Background: the partition inside a garden bench is a frame round a 4 mm plywood panel. The same part is wanted at the bottom and, turned over, at the top.

- It joins two uprights that stand 370 mm apart and are 20 mm thick. Each has a groove 4.2 mm wide and 10 mm deep, centred in the facing edge.
- The panel's edge must be held along the whole length, in line with those grooves.
- At the top, a worktop batten crosses it 132.5 mm behind its middle and may press down with 500 N.
- Both faces must lie flush with the uprights.
- Damp outdoor air.
- 6,000 a year.

The uprights' grooves already suit the panel, so the rail uses them too. Stub tenons 4 mm thick and 9.5 mm long enter them with 0.2 mm for glue and 0.5 mm spare at the bottom.

The rail is spruce, 20 mm thick and 33 mm high. Its panel groove is 4.2 mm wide and 10 mm deep and runs out through both tenons, which leaves them 23 mm high. One straight pass of the router cuts it.

At the top the groove faces down, on the stretched side. With 500 N placed 52.5 mm from one end, the moment is 500 x 52.5 x 317.5 / 370 = 22,500 Nmm, or about 7 N/mm² in the grooved section. Spruce bears that. The nearer tenon takes 430 N on some 437 mm² of glued cheek, about 1 N/mm², before the panel helps.

The model, in CadQuery:

```python
"""Divider rail."""

import cadquery as cq

DEPTH = 495
W, T = 33, 20  # face and thickness of the frame stock
GROOVE, TENON = 10, 9.5
GLUE_LINE = 0.2
PLY = 4  # thickness of the plywood panel
PLY_SLOT = PLY + GLUE_LINE
OVERHANG = 2.5
REAR_Y = DEPTH - 2 * OVERHANG
BACK_IN = REAR_Y - T
DIVIDER_W = 40
DIVIDER_RAIL_L = BACK_IN - T - 2 * DIVIDER_W
length = DIVIDER_RAIL_L
slot = PLY_SLOT
edges = [1]
w = W
t = T

grooves = (
    cq.Workplane("XY")
    .pushPoints([(0, 0, e * w / 2) for e in edges])
    .box(2 * length, slot, 2 * GROOVE)
)

result = (
    cq.Workplane("XY")
    .box(length, t, w)
    .box(length + 2 * TENON, slot - GLUE_LINE, w)
    .cut(grooves)
)
```
